This is the front half of a toy robot's right shoulder hood, 100,000 a year. It carries the arm's pivot and stops its swing.

Datum: the pivot's axis, with x outward and z up; depth runs forward from the seam. The 3 mm pivot pin reaches depth 15. The arm's hub ends at depth 6.

In the arm's own axes its edges run (-3.6, -5) to (1.1, -28.5) inboard and (6.6, -5) to (11.7, -28.5) outboard. It hangs 21.5 degrees outward and rises 70 more. Jammed, it can press on a stop with 0.27 N m.

The rear half sends 2.3 mm screws forward at (3.6, 18.3), from the seam, and at (-13, 10.5), through a torso stub. The stub fills x -25.4 to -8.8, z 6.3 to 14.7, to depth 7. A 2.1 mm post at (-6.4, 24.8) reaches depth 13.6. The arm's spring peg, 6.5 from the axis, ends at depth 11.6.

The torso's flank runs (-21.9, 15.9) to (-11.6, -5.8).

The hood is both a cover and a bearing housing, so I mould it in ABS with 1.6 mm walls and put the stiffness into bosses.

A boss behind the round shoulder disc holds the pin's front end in a closed socket, 0.1 mm longer than the pin. It starts at depth 6.2 and leaves the arm's hub 0.2 mm. The disc's face is at depth 21.6, which leaves room behind it for the socket.

The arm leaves through an opening whose two edges follow the arm's own flanks at rest and at 70 degrees. The arm thus lands on a line of wall and not on a point.

Screw bosses stand at the seam and at the stub; a rib ties the stub's boss to the wall. A third boss takes the post's tip, so the spring's post is held at both ends. A small rib just past the arm's peg keeps the spring on it. A notch marks the crown.

The model, in CadQuery:

```python
"""Right hood front. The origin is on the robot's middle plane, not on the pivot: the pivot's axis runs along y at x -69.4, z 149.7.
Outward is -x, and depth runs from the seam at y 0 toward -y. The hood is drawn as a left one that points backward, then mirrored to the front and to the right."""

from math import atan2, cos, degrees, hypot, radians, sin, tan
import cadquery as cq

COVER_WALL = 1.6
DRAFT, RIB_DRAFT = 1, 0.6
COVE, ROOT = 0.8, 0.4  # radii of inside corners: between walls; at the foot of ribs and bosses
PLAY = 0.2  # running fits
PILOT_D = 1.85
BOSS_D = 4.8
STUB, STUB_DEPTH = (44, 60.6, 156, 164.4), 7
STUB_SCREW = (56.4, 160.2)
SHOULDER = (69.4, 149.7)
HOOD_DRAFT = 1.5
HOOD_CENTRE, HOOD_PROFILE = (54, 148.2), [(35.4, 0), (34.9, 10.3), (31.4, 15.4), (26.3, 19.3)]  # radius, depth
HOOD_OUTLINE = [(47.6, 190), (47.6, 178.3), (51.3, 172), (51.3, 158.6), (58.4, 143.9), (58.4, 141), (78.8, 141), (95, 168), (95, 190)]
HOOD_NOTCH = [(44, 172.6), (51.6, 172.6), (63, 186), (44, 186)]
DISC_D, DISC_FACE, DISC_BEVEL, ARM_GAP, HOOD_BAND = 25.2, 21.6, 2.2, 9.4, 0.4
HOOD_SCREW, SPRING_PEG = (73, 168), (63, 174.5)
SHOULDER_PIN_D, SHOULDER_PIN_L, SHOULDER_SWING = 3, 30, 70
ARM_TILT = 21.5
ARM_EDGES = [((-3.6, -5), (1.1, -28.5)), ((6.6, -5), (11.7, -28.5))]  # inboard, outboard
ARM_FRONT = -6
HORN_R = 6.5
SPRING_Y = -9.2
Y, Z = cq.Vector(0, 1, 0), cq.Vector(0, 0, 1)


def polar(r, angle, about=(0, 0)):
    return about[0] + r * cos(radians(angle)), about[1] + r * sin(radians(angle))


def rect(a0, a1, b0, b1):
    return [(a0, b0), (a1, b0), (a1, b1), (a0, b1)]


def outline(points, corner=0, grow=0):
    """A polygon with round corners, whose sides may stand further out by grow."""
    if sum(a[0] * b[1] - a[1] * b[0] for a, b in zip(points, points[1:] + points[:1])) < 0:
        points = points[::-1]
    points = [cq.Vector(*p) for p in points]
    outward = [(b - a).cross(Z).normalized() for a, b in zip(points, points[1:] + points[:1])]
    grown = [p + (m + n) * (grow / (1 + m.dot(n))) for p, m, n in zip(points, outward[-1:] + outward, outward)]
    sketch = cq.Sketch().face(cq.Wire.makePolygon(grown, close=True))
    return sketch.vertices().fillet(corner).reset() if corner else sketch


def pad(points, start, end, draft=RIB_DRAFT, corner=0, grow=0):
    """A drafted extrusion of a polygon along y: a rib, a lug or a pocket. It narrows toward the end by the draft, or widens if that is negative."""
    if draft < 0:  # drawn from its wide end
        grow += abs(end - start) * tan(radians(-draft))
        start, end, draft = end, start, -draft
    return cq.Workplane("XZ", origin=(0, start, 0)).placeSketch(outline(points, corner, grow)).extrude(start - end, taper=draft)


def peg(at, way, d, length, draft=RIB_DRAFT):
    """A boss or a cored hole, d across where it starts."""
    return cq.Workplane(obj=cq.Solid.makeCone(d / 2, d / 2 - length * tan(radians(draft)), length, cq.Vector(*at), way))


def pilot(at, way, length):
    """The cored hole in which a screw forms its thread."""
    return [peg(at, way, PILOT_D + 0.06, length, 0.55), peg(at, way, PILOT_D + 0.6, 0.3, 45)]


def outside_corners(part, depth, least=20):
    """The outside corners of a part whose middles lie beyond this depth. The surface turns there by least degrees or more."""
    solid, found = part.val(), []
    for edge in part.edges().vals():
        at = edge.positionAt(0.5)
        if at.y <= depth:
            continue
        sides = edge.ancestors(solid, "Face").Faces()
        if len(sides) == 2:
            a, b = (side.normalAt(at) for side in sides)
            if a.getAngle(b) > radians(least) and not solid.isInside(at + (a - b) * 0.01):
                found.append(edge)
    return found


def rooted(room, features, radius=ROOT):
    """The room in a shell, less its bosses and ribs: each meets the walls with a radius, but ends square at the seam."""
    for feature in features:
        room = room.cut(feature)
        foot = [
            edge
            for edge in outside_corners(room, 1)
            if feature.val().distance(cq.Vertex.makeVertex(*edge.positionAt(0.5).toTuple())) < 0.001
        ]
        room = room.newObject(foot).fillet(radius)
    return room


def hood_body(wall=0.0):
    (r0, _), (r1, y1), (r2, y2), (r3, y3) = HOOD_PROFILE
    band = [(r1 - wall, y1 - 0.3 * wall)] + ([] if wall else [(r1 - HOOD_BAND, y1 + 0.1)])  # a raised band runs over the crown
    crown = (r3 - 0.3 * wall, y3 - wall)
    points = [crown, (0, y3 - wall), (0, 0), (r0 - wall, 0), *band]
    profile = cq.Sketch()
    for a, b in zip(points, points[1:]):
        profile = profile.segment(a, b)
    profile = (
        profile.arc(band[-1], (r2 - 0.7 * wall, y2 - 0.7 * wall), crown)
        .assemble()
        .vertices(cq.selectors.BoxSelector((1, y1 / 2 if wall else y2, -1), (r0 + 1, y3 + 1, 1)))
        .fillet(5 - wall)
        .reset()
    )
    return cq.Workplane("XY", origin=(HOOD_CENTRE[0], 0, HOOD_CENTRE[1])).placeSketch(profile).revolve(360, (0, 0, 0), (0, 1, 0))


def hood_disc(wall=0.0):
    disc = peg((SHOULDER[0], 0, SHOULDER[1]), Y, DISC_D - 2 * wall, DISC_FACE - wall, DRAFT)
    disc = disc.faces(">Y").edges().chamfer(DISC_BEVEL - 0.6 * wall)
    if wall:
        disc = disc.edges("%CIRCLE and (not <Y)").fillet(COVE)
    return disc


def hood_skin():
    """The outer shape of half the left hood, still pointing backward."""
    return hood_body().intersect(pad(HOOD_OUTLINE, 0, DISC_FACE, HOOD_DRAFT, 0.8)).union(hood_disc())


def hood_room():
    """A wall beside the notch parts it in two."""
    (a, b), (c, d) = HOOD_NOTCH[1:3]
    wall = [(a - 3, b - 1.4), (a + 0.6, b - 1.4), (c + 1.6 + (c - a) / 2, d + (d - b) / 2), (c + (c - a) / 2, d + (d - b) / 2), (a, b), (a - 3, b)]
    plan = (
        outline(HOOD_OUTLINE[:5] + HOOD_OUTLINE[6:], grow=-COVER_WALL)
        .face(cq.Wire.makePolygon([cq.Vector(*p) for p in wall], close=True), mode="s")
        .vertices()
        .fillet(COVE + 0.6)
        .reset()
    )
    fields = cq.Workplane("XZ").placeSketch(plan).extrude(-DISC_FACE, taper=HOOD_DRAFT).intersect(hood_body(COVER_WALL))
    room = hood_disc(COVER_WALL)
    for field in fields.solids().vals():
        hollow = cq.Workplane(obj=field)
        room = room.union(hollow.newObject(outside_corners(hollow, 0.1)).fillet(COVE))
    return room


PEG_END = SPRING_Y - 2.4
HOOD_BOSSES = [(HOOD_SCREW[0], 0, HOOD_SCREW[1]), (STUB_SCREW[0], STUB_DEPTH + 0.05, STUB_SCREW[1])]


def on_arm(point, lift=0.0):
    return polar(hypot(*point), degrees(atan2(point[1], point[0])) + ARM_TILT + lift, SHOULDER)


def hood_shell(way, inside, standing, tie):
    """Half of the left hood, still pointing backward; way is the outline of the arm's opening. The standing boss reaches into it;
    the tie runs into the wall."""
    return (
        hood_skin()
        .cut(rooted(hood_room(), [standing] + inside).cut(tie))
        .cut(pad(way, ARM_GAP, -1, -RIB_DRAFT))
        .cut(pad(HOOD_NOTCH, 8, -1, -DRAFT, grow=0.1))
        .cut(pad(rect(*STUB), STUB_DEPTH + 0.05, -1, -DRAFT, grow=0.02))
        .union(standing)
    )


def shoulder_socket(mouth):
    """The seat of the shoulder's pin; its boss is cored on behind it."""
    x, z = SHOULDER
    end = SHOULDER_PIN_L / 2 + 0.1
    return [
        peg((x, end, z), Y * -1, SHOULDER_PIN_D + 0.02, end - mouth, -0.55),
        peg((x, mouth, z), Y, SHOULDER_PIN_D + 0.8, 0.4, 45),
        peg((x, end, z), Y, 2.2, DISC_FACE - COVER_WALL - end - 0.2),
    ]


def make_left_hood_front():
    x, z = SHOULDER
    (a, b), (c, d) = ARM_EDGES
    way = [on_arm(a), on_arm(b), (100, 120), on_arm(d, SHOULDER_SWING), on_arm(c, SHOULDER_SWING)]  # its ends stop the arm
    face, hub = DISC_FACE - COVER_WALL + 0.3, -ARM_FRONT + PLAY
    socket = (SPRING_PEG[0], -PEG_END - 0.4, SPRING_PEG[1])  # for the tip of the rear half's post
    inside = [peg(at, Y, BOSS_D, DISC_FACE, -RIB_DRAFT) for at in HOOD_BOSSES] + [peg(socket, Y, BOSS_D - 0.4, 10, -RIB_DRAFT)]
    inside.append(pad(rect(x - HORN_R, x - HORN_R + 1.1, z - 4.8, z + 4.8), PLAY - PEG_END, DISC_FACE, -RIB_DRAFT))  # keeps the spring on the arm's peg
    tie = pad(rect(STUB[0], STUB_SCREW[0], STUB_SCREW[1] - 1.7, STUB_SCREW[1] + 1.7), STUB_DEPTH + 0.05, DISC_FACE, -RIB_DRAFT)  # ties the boss to the wall
    hood = hood_shell(way, inside, peg((x, hub, z), Y, SHOULDER_PIN_D + 3, face - hub, -RIB_DRAFT), tie)
    holes = pilot(HOOD_BOSSES[0], Y, 15) + pilot(HOOD_BOSSES[1], Y, 10) + [peg(socket, Y, 2.2, 4.2), peg(socket, Y, 3, 0.4, 45)]
    for hole in holes + shoulder_socket(hub):
        hood = hood.cut(hole)
    return hood.mirror("XZ")


result = make_left_hood_front().mirror("YZ")
```
